- Outer bone of an artificial finger, 4,000 a year. Datum: the middle joint's axis, x to the fingertip, z to the back of the hand.
- It hinges in a fork of the finger's first bone: gap 8.5 mm, cheeks 15 mm wide overall and rounded to 6 mm radius. A 3 mm pin turns in the cheeks and must be fast in this part.
- A steel link, 1.5 mm thick, lies in the finger's middle plane. It pulls on a 3 mm pin at x 3.35, z -3.7, and its eye has a radius of 2.6 mm.
- The joint bends from 0 to 100°.
- A soft fingertip, 13 mm across and 20 mm long, starts at x 25 and points 20° toward the palm. It needs a firm core.
- A full grip on the tip puts up to about 300 N on the link, with the finger closed.
- Splashes, skin grease and knocks.

The link's pull is the load that counts. It reaches this part through a 3 mm pin, held in a tongue 8 mm wide with a 1.9 mm slot for the link. That leaves 6.1 mm of bearing length: 300 N on 6.1 × 3 mm is about 16 MPa, which nylon carries.

The tongue fits the fork with 0.25 mm on each side. Beside it the body is cut back to clear the round cheeks. Under the pin the tongue grows an eye with a 1.6 mm wall.

From there the body runs smoothly from 14.8 mm wide to a 13 mm round, which meets the soft tip flush. A stub 8 mm thick and 14 mm long, leaning 20°, is the tip's core.

Slot, cheek recesses and stub face different ways, so a mould would need slides. Sintered PA12 needs no tool. The segments are built with their pivots upright, and both holes are then reamed in line.

The part in CadQuery (millimetres):

```python
"""Tip segment."""

import math
import cadquery as cq

TIP_LEVER = (5, -48)
TIP_LENGTH = 25
TIP_BEND = 20
TIP_EYE = 3.1
TONGUE_HALF = 4
LINK_WAY = 1.9
PIVOT = 3
PAD_D = 13
STUB_D = 8
STUB_LENGTH = 14


def polar(r, degrees):
    return r * math.cos(math.radians(degrees)), r * math.sin(math.radians(degrees))


def section(origin, normal, width, height, r):
    """A rounded rectangle with its width along y."""
    wire = cq.Workplane(cq.Plane(origin, (0, 1, 0), normal)).rect(width, height).val()
    return wire.fillet2D(r, wire.Vertices())


lever = polar(*TIP_LEVER)
pad_x, pad_z = polar(1, -TIP_BEND)

segment = cq.Workplane(
    obj=cq.Solid.makeLoft(
        [
            section((3, 0, 0), (1, 0, 0), 14.8, 12.4, 3.5),
            section((13, 0, 0), (1, 0, 0), 14.2, 13.2, 5),
            section((TIP_LENGTH, 0, 0), (pad_x, 0, pad_z), PAD_D, PAD_D, 6.2),
        ]
    )
)

cheek = (
    cq.Workplane("XZ", origin=(0, -TONGUE_HALF, 0))
    .polyline([(0, -9), (8.2, -9), (6.2, 3.6), (2.6, 7.5), (0, 7.5)])
    .close()
    .extrude(5)
    .edges("|Y")
    .edges(">>X[-2]")
    .fillet(5)
)
segment = segment.cut(cheek).cut(cheek.mirror("XZ"))

pad_stub = (
    cq.Workplane("XZ")
    .moveTo(0, -1)
    .lineTo(STUB_D / 2, -1)
    .lineTo(STUB_D / 2, STUB_LENGTH - 3)
    .tangentArcPoint((STUB_D / 2 - 3, STUB_LENGTH), relative=False)
    .lineTo(0, STUB_LENGTH)
    .close()
    .revolve(360, (0, 0, 0), (0, 1, 0))
    .rotate((0, 0, 0), (0, 1, 0), 90 + TIP_BEND)
    .translate((TIP_LENGTH, 0, 0))
)
segment = segment.union(pad_stub)

knuckle = (
    cq.Workplane("XZ", origin=(0, TONGUE_HALF, 0))
    .circle(11.6 / 2)
    .extrude(2 * TONGUE_HALF)
)
segment = segment.union(knuckle)

# eye for the link's pin
eye = (
    cq.Workplane("XZ", origin=(0, TONGUE_HALF, 0))
    .polyline(
        [
            (-1, 0),
            (-1, -5.6),
            (lever[0] - 1, lever[1] - TIP_EYE),
            (lever[0] + 3, lever[1] - TIP_EYE),
            (11, -4.5),
            (11, 0),
        ]
    )
    .close()
    .extrude(2 * TONGUE_HALF)
    .edges("|Y")
    .edges("<Z")
    .fillet(3)
)
segment = segment.union(eye)

link_slot = (
    cq.Workplane("XZ", origin=(0, LINK_WAY / 2, 0))
    .polyline([(-8, 3), (-2.4, 0), (6.8, 0), (6.8, -9), (-8, -9)])
    .close()
    .extrude(LINK_WAY)
)
cross_holes = (
    cq.Workplane("XZ", origin=(0, 40, 0))
    .pushPoints([(0, 0), lever])
    .circle(PIVOT / 2)
    .extrude(80)
)
result = segment.cut(link_slot).cut(cross_holes)
```
